Each getter stack of a vacuum pump stands on one of these, which insulates a 33 V heater from the steel deck below. Heights count from the deck, positions from the stack's axis, with x pointing away from the pump's centre. A 6 mm heater tube ends at 3 mm height, its wires passing down inside a 4 mm circle. A spring, 11.5 mm outside and 9.9 mm inside, stands at 1 mm and presses with up to 8 N. Two live M2 screws at y = ±9.5 have hexagon heads 4 mm across flats, 1.4 mm high, seated at 1 mm; they must not turn. Rods of 3 mm pass at x = ±14. One stack has a 1.5 mm sensor at 15.5 mm radius, −81°, and an M2 screw tip at 13.5 mm, −50°. Six stacks stand evenly in a ring, each 31 mm from the pump's centre and from its neighbours; a shield begins at 17.4 mm radius. It must bear 570 °C in vacuum, and in its socket the touch of the tube, which reaches 1,000 °C at full power; 1,200 a year.

Insulation at 570 °C in vacuum calls for ceramic, and 1,200 a year justifies a die. Alumina also bears the tube's 1,000 °C. I press alumina along the stack's axis and fire it, so every feature is open upward or downward.

The plate is 2 mm thick and 16.8 mm in radius, with two flats that leave 0.6 mm to the neighbours. Pockets 1 mm deep take the spring and the screw heads. The hexagonal ones, 4.15 mm across flats, stop the screws turning.

A 9.5 mm boss centres the spring from inside. It rises to 4.2 mm and has a 6.3 mm socket, 1.2 mm deep, for the tube. The 4.8 mm bore below lets the wires through and leaves a ledge under the tube's rim.

Firing scatters sizes by about 1%, or 0.14 mm at the rods. Their holes are 3.5 mm, which gives 0.25 mm all round. The sensor's notch and screw hole are in every seat, so one die serves all six places.

CAD program (OpenSCAD, mm):

```openscad
// Seat. Alumina foot of a stack: holds the heater tube and insulates the terminals.

$fn = 96;

M2_HOLE = 2.4;
POCKET_AF = 4.15;
POCKET_DEPTH = 1;
STACKS = 6;
STACK_R = 31;
SEAT_R = 16.8;
SEAT_GAP = 0.6;
SEAT_T = 2;
// with play for the scatter of firing
BOSS_D = 9.5;
BOSS_H = 2.2;
SOCKET_D = 6.3;
SOCKET_DEPTH = 1.2;
SEAT_BORE = 4.8;
SEAT_ROD_HOLE = 3.5;
SPRING_POCKET_D = 12.2;  // the spring stands in the seat, as deep as the terminal screws' heads
ROD_OFFSET = 14;
TERMINAL_Y = 9.5;
SENSOR_R = 15.5;
SENSOR_ANGLE = -81;
SENSOR_NOTCH = 2.4;
LUG_R = 13.5;
LUG_ANGLE = -50;
eps = 0.01;

function polar(r, angle) = [r * cos(angle), r * sin(angle)];

ROD_PLACES = [[ROD_OFFSET, 0], [-ROD_OFFSET, 0]];
TERMINALS = [[0, TERMINAL_Y], [0, -TERMINAL_Y]];
LUG = polar(LUG_R, LUG_ANGLE);

// A circle with two flats that face the neighbouring stacks.
module lobe(radius, gap) {
    difference() {
        circle(radius);
        for (side = [-1, 1])
            rotate(side * (90 + 180 / STACKS))
                translate([(STACK_R - gap) / 2, -radius])
                    square([radius, 2 * radius]);
    }
}

module sensor_notch() {
    rotate(SENSOR_ANGLE)
        hull()
            for (r = [SENSOR_R, SENSOR_R + 2 * SENSOR_NOTCH])
                translate([r, 0]) circle(d = SENSOR_NOTCH);
}

module plate() {
    difference() {
        linear_extrude(SEAT_T)
            difference() {
                lobe(SEAT_R, SEAT_GAP);
                sensor_notch();
                for (p = TERMINALS)
                    translate(p) circle(d = M2_HOLE);
                for (p = concat(ROD_PLACES, [LUG]))
                    translate(p) circle(d = SEAT_ROD_HOLE);
            }
        translate([0, 0, SEAT_T - POCKET_DEPTH])
            linear_extrude(POCKET_DEPTH + eps) {
                circle(d = SPRING_POCKET_D);
                for (p = TERMINALS)
                    translate(p) circle(d = POCKET_AF / cos(30), $fn = 6);
            }
    }
}

module seat() {
    difference() {
        union() {
            plate();
            cylinder(d = BOSS_D, h = SEAT_T + BOSS_H);
        }
        translate([0, 0, -eps])
            cylinder(d = SEAT_BORE, h = SEAT_T + BOSS_H + 2 * eps);
        translate([0, 0, SEAT_T + BOSS_H - SOCKET_DEPTH])
            cylinder(d = SOCKET_D, h = SOCKET_DEPTH + eps);
    }
}

seat();
```
